Grippers and torches bolt to this last piece of a 20 kg robot arm, and it bolts to the wrist reducer.

Take z = 0 on the reducer's output face, positive toward the tool. The output is a disc of 54 mm diameter with M6 threads every 45° on a 32 mm circle, 11 mm deep. A 4 mm locating pin fits at radius 23 mm, 22.5° from a thread. The reducer's 72 mm body starts at z = -3.

The tool's face lies at z = 35. The tool needs four M8 threads on a 32 mm circle, a 6 H7 centre hole and a 5 H7 hole at radius 27 mm. A 4 mm gauge pin must enter the rim radially at z = 8, to set the axis's zero.

The drive twists the flange with up to 96 N m. The payload weighs 196 N, its centre of mass up to 40 mm beyond the face and 60 mm off axis. Tools change often. 300 a year.

Tool and reducer both want screws on the same 32 mm circle. I alternate them: four M6 screws hold the flange, and the tool's four M8 threads, 14 mm deep, lie between. The M6 heads are sunk 24 mm below the tool face, which leaves 11 mm of grip.

Four M6 screws of class 12.9 pull about 16 kN each. With friction of 0.12 at 16 mm radius they hold 4 x 16,000 x 0.12 x 0.016 = 123 N m, above the 96 N m. The pin only sets the angle.

Each head presses 16 kN on about 44 mm², or 360 MPa. Aluminium would yield, so the flange is C45 steel, which also keeps the M8 threads sound through many tool changes.

It is turned from bar to 71 mm. A recess 2 mm deep centres it on the 54 mm disc, and its edge stays 1 mm clear of the reducer's body. A shallow groove runs round the rim. The holes are drilled, tapped and reamed, and the flange is blackened, which hardly changes its fits.

The part in build123d (millimetres):

```python
"""Tool flange."""

import math
from typing import NamedTuple
from build123d import *

LEAD = 0.5  # lead-in on bores, spigots and shaft ends
CENTRE = ((0, 0),)  # one hole, on a face's origin
PITCH = {3: 0.5, 4: 0.7, 5: 0.8, 6: 1, 8: 1.25, 10: 1.5, 12: 1.75}
FINE_PITCH = 1  # of fine threads; this part has none
CLEARANCE = {3: 3.4, 4: 4.5, 5: 5.5, 6: 6.6, 8: 9, 10: 11, 12: 13.5, 16: 18}
HEAD = {3: 5.5, 4: 7, 5: 8.5, 6: 10, 8: 13, 10: 16, 12: 18}  # ISO 4762
WAYS = {"+X": ((1, 0, 0), (0, 1, 0)), "-X": ((-1, 0, 0), (0, -1, 0)), "+Y": ((0, 1, 0), (-1, 0, 0)),
        "-Y": ((0, -1, 0), (1, 0, 0)), "+Z": ((0, 0, 1), (1, 0, 0)), "-Z": ((0, 0, -1), (1, 0, 0))}


def facing(way, x=0, y=0, z=0):
    """The plane through a point that looks along an axis."""
    return Plane((x, y, z), x_dir=WAYS[way][1], z_dir=WAYS[way][0])


def flipped(plane):
    return Plane(plane.origin, x_dir=plane.x_dir, z_dir=-plane.z_dir)


def polar(radius, angle):
    return radius * math.cos(math.radians(angle)), radius * math.sin(math.radians(angle))


def ring(pcd, count, start=0):
    return tuple(polar(pcd / 2, start + 360 * k / count) for k in range(count))


class Holes(NamedTuple):
    """Like holes in one face, which looks out of the metal."""
    face: Plane
    spots: tuple
    d: float
    depth: float
    tapped: bool = False
    through: bool = True
    sink: tuple = ()  # counterbore: diameter, depth
    reamed: bool = False
    fine: bool = False

    @property
    def pitch(self):
        return FINE_PITCH if self.fine else PITCH[self.d] if self.tapped else 0

    @property
    def drill_d(self):
        return round((self.d - self.pitch) * 10 + 0.01) / 10 if self.tapped else self.d

    @property
    def drill_depth(self):
        return self.depth if self.through else self.depth + 3 * self.pitch

    def places(self, lift=0):
        return [self.face.location * Pos(x, y, lift) for x, y in self.spots]


def tapped(face, spots, m, depth, through=False):
    return Holes(face, spots, m, depth, True, through)


def clear(face, spots, m, depth, sink=0):
    return Holes(face, spots, CLEARANCE[m], depth, sink=(math.ceil(HEAD[m] + 0.5), sink) if sink else ())


def reamed(face, spots, d, depth, through=False):
    """Pin holes, H7."""
    return Holes(face, spots, d, depth, through=through, reamed=True)


def radial_face(axis, radius, angle):
    """A plane that looks outward, 1 clear of a cylinder about another plane's normal."""
    return Plane(axis.location * Rot(0, 0, angle) * Pos(radius + 1, 0, 0) * Rot(0, 90, 0))


class Turned(NamedTuple):
    """A round piece along z: steps of (diameter, z where the step ends), outside and in the bore."""
    outside: tuple
    bore: tuple = ()
    start: float = 0
    edge: float = LEAD

    def line(self, steps, side):
        """(r, z) along the steps, every outer corner chamfered. side is 1 outside and -1 in the bore."""
        points, z = [], self.start
        for k, (d, end) in enumerate(steps):
            r = d / 2
            rises = [side * (d - steps[j][0]) / 2 if 0 <= j < len(steps) else math.inf for j in (k - 1, k + 1)]
            first, last = (min(self.edge, rise / 2, (end - z) / 4) if rise > 0 and d else 0 for rise in rises)
            points += [(r - side * first, z), (r, z + first)] if first else [(r, z)]
            points += [(r, end - last), (r - side * last, end)] if last else [(r, end)]
            z = end
        return points

    @property
    def section(self):
        return self.line(self.outside, 1) + self.line(self.bore or ((0, self.outside[-1][1]),), -1)[::-1]


def outline(plane, points, radius=0):
    """A polygon on a plane, its corners rounded."""
    with BuildSketch(plane) as sketch:
        with BuildLine():
            Polyline(*points, close=True)
        make_face()
        if radius:
            fillet(sketch.vertices(), radius)
    return sketch.sketch


def spun(section, plane=Plane.XY):
    """A section of (r, z), revolved about a plane's normal."""
    with BuildPart() as part:
        revolve(outline(Plane.XZ, section), Axis.Z)
    return part.part.moved(plane.location)


def drill(*sets):
    for holes in sets:
        r, core = holes.d / 2, holes.drill_d / 2
        section = [(0, 0), (r, 0)]
        if holes.sink:
            section = [(0, 0), (holes.sink[0] / 2, 0), (holes.sink[0] / 2, -holes.sink[1]), (r, -holes.sink[1])]
        section.append((r, -holes.depth))
        if holes.tapped and not holes.through:
            section += [(core, -holes.depth), (core, -holes.drill_depth)]
        point = 0 if holes.through else core / math.tan(math.radians(59))
        cutter = spun(section + [(0, -holes.drill_depth - point)])
        with Locations(*holes.places()):
            add(cutter, mode=Mode.SUBTRACT)


class Dowel(NamedTuple):
    """A diamond pin across a joint face of a reducer, placed in the reducer's frame. The pilot centres and the pin only clocks:
    its round shank is pressed into the piece toward the output, and its head, relieved along the radius, slides into the other"""
    d: int
    length: int
    radius: float
    angle: float
    z: float = 0

    @property
    def place(self):
        return Rot(0, 0, self.angle) * Pos(self.radius, 0, self.z)

    def hole(self, side, frame=Plane.XY):
        """Its hole in the piece toward the reducer's input (side 1) or toward its output (-1)."""
        face = Plane(frame.location * self.place)
        return reamed(flipped(face) if side > 0 else face, CENTRE, self.d, self.length / 2 + 0.5)


WRIST_DOWEL = (4, 8)


class Wave(NamedTuple):
    """A strain-wave reducer with its crossed-roller bearing: output face on z = 0, input toward +z."""
    name: str
    ratio: float
    out_d: float
    body_d: float
    flange_d: float
    body_z: float
    flange_z: float
    seat_z: float
    cup_d: float
    case_bolts: tuple
    out_bolts: tuple  # circle, count, thread, first angle
    out_dowel: Dowel
    grams: float

    @property
    def case_spots(self):
        return ring(*self.case_bolts[:2], 180 / self.case_bolts[1])

    @property
    def out_spots(self):
        return ring(*self.out_bolts[:2], self.out_bolts[3])

    @property
    def out_holes(self):
        return tapped(facing("-Z"), self.out_spots, self.out_bolts[2], 11)


WRIST_REDUCER = Wave("strain wave reducer size 20 with pilot bearing, 80:1, 44 Nm", 80, 54, 72, 90, 3, 26, 33.5, 50, (81, 8, 4), (32, 8, 6, 0), Dowel(*WRIST_DOWEL, 23, 22.5), 980)
WRIST_ZERO = 4
TOOL_FLANGE_D, TOOL_FLANGE_LENGTH = 71, 35
TOOL_FLANGE = Turned(((TOOL_FLANGE_D, TOOL_FLANGE_LENGTH),), ((WRIST_REDUCER.out_d + 0.02, 0), (0, TOOL_FLANGE_LENGTH)), -2, 2)
TOOL_GROOVE = (TOOL_FLANGE_D - 3, 20, 24)  # diameter, from, to
TOOL_FACE, TOOL_GRIP = facing("+Z", z=TOOL_FLANGE_LENGTH), 11
TOOL_SCREW_HOLES = clear(TOOL_FACE, ring(WRIST_REDUCER.out_bolts[0], 4, 45), 6, TOOL_FLANGE_LENGTH, TOOL_FLANGE_LENGTH - TOOL_GRIP)
TOOL_THREADS = tapped(TOOL_FACE, ring(WRIST_REDUCER.out_bolts[0], 4), 8, 14)
TOOL_PILOT, TOOL_PIN = reamed(TOOL_FACE, CENTRE, 6, 8), reamed(TOOL_FACE, ((0, -27),), 5, 8)
J6_OUTPUT_PIN = WRIST_REDUCER.out_dowel.hole(-1, facing("-Z"))
FLANGE_ZERO = reamed(radial_face(facing("+Z", z=8), TOOL_FLANGE_D / 2, 90), CENTRE, WRIST_ZERO, 7)


def tube(bore_d, outside_d, start, end, mode=Mode.ADD):
    add(spun([(bore_d / 2, start), (outside_d / 2, start), (outside_d / 2, end), (bore_d / 2, end)]), mode=mode)


with BuildPart() as flange:
    revolve(outline(Plane.XZ, TOOL_FLANGE.section), Axis.Z)
    tube(TOOL_GROOVE[0], TOOL_FLANGE_D + 1, *TOOL_GROOVE[1:], Mode.SUBTRACT)
    drill(TOOL_SCREW_HOLES, TOOL_THREADS, TOOL_PILOT, TOOL_PIN, J6_OUTPUT_PIN, FLANGE_ZERO)

result = flange.part
```
